A small gimbal camera hangs under the nose of our aircraft, and this part joins it to the battery bay. Datum is the centre of four level bosses under the bay, with M3 threads at 40 mm to either side and 22 mm fore and aft.

The camera's axis lies 14 mm ahead of the datum. Its base is 40 mm square, with four M3 threads, 6.5 mm deep, on a 30 mm square. The bosses leave 16 mm of free height between the bay and their faces.

Keep clear of another plate at the same level, whose edge lies 41.5 mm behind the datum, and of a cable 59 mm to one side. The camera weighs 0.15 kg; a hard landing at 3 g makes that 4.4 N. It flies in rain and dust. Yearly need: 1,000.

The load is only 4.4 N and all eight fixing points lie in one plane, so a flat plate is enough. I laser cut it from 1.5 mm aluminium 5052-H32, which resists weather and needs no tooling for 1,000 a year.

The plate measures 98 × 70 mm with 6 mm corners, and its centre is 6 mm ahead of the datum. It thus reaches 29 mm back, 12.5 mm short of the neighbouring plate, and 49 mm to each side, clear of the cable. In front it runs 12 mm past the camera's foremost holes.

All eight holes are 3.4 mm, free for M3. Four take screws from below into the bosses. The other four take the camera's screws from above, whose heads sit in the 16 mm space under the bay. An M3 × 6 screw then enters the camera by 4.5 mm and cannot bottom in its 6.5 mm thread.

The model, in build123d:

```python
"""Camera plate. y points forward and z up; the brief's datum is at x = 0, y = 66, and the top face, z = 1.5, meets the bosses."""

from build123d import *

M3_CLEAR = 3.4
CAMERA_PLATE_SCREWS = [(s * 40, y) for y in (44, 88) for s in (-1, 1)]
CAMERA_Y = 80
CAMERA_SCREWS = [(a * 15, b * 15) for a in (-1, 1) for b in (-1, 1)]
PLATE = 1.5

with BuildPart() as p:
    with BuildSketch():
        with Locations((0, CAMERA_Y - 8)):
            RectangleRounded(98, 70, 6)
        with Locations(CAMERA_PLATE_SCREWS + [(x, CAMERA_Y + y) for x, y in CAMERA_SCREWS]):
            Circle(M3_CLEAR / 2, mode=Mode.SUBTRACT)
    extrude(amount=PLATE)

result = p.part
```
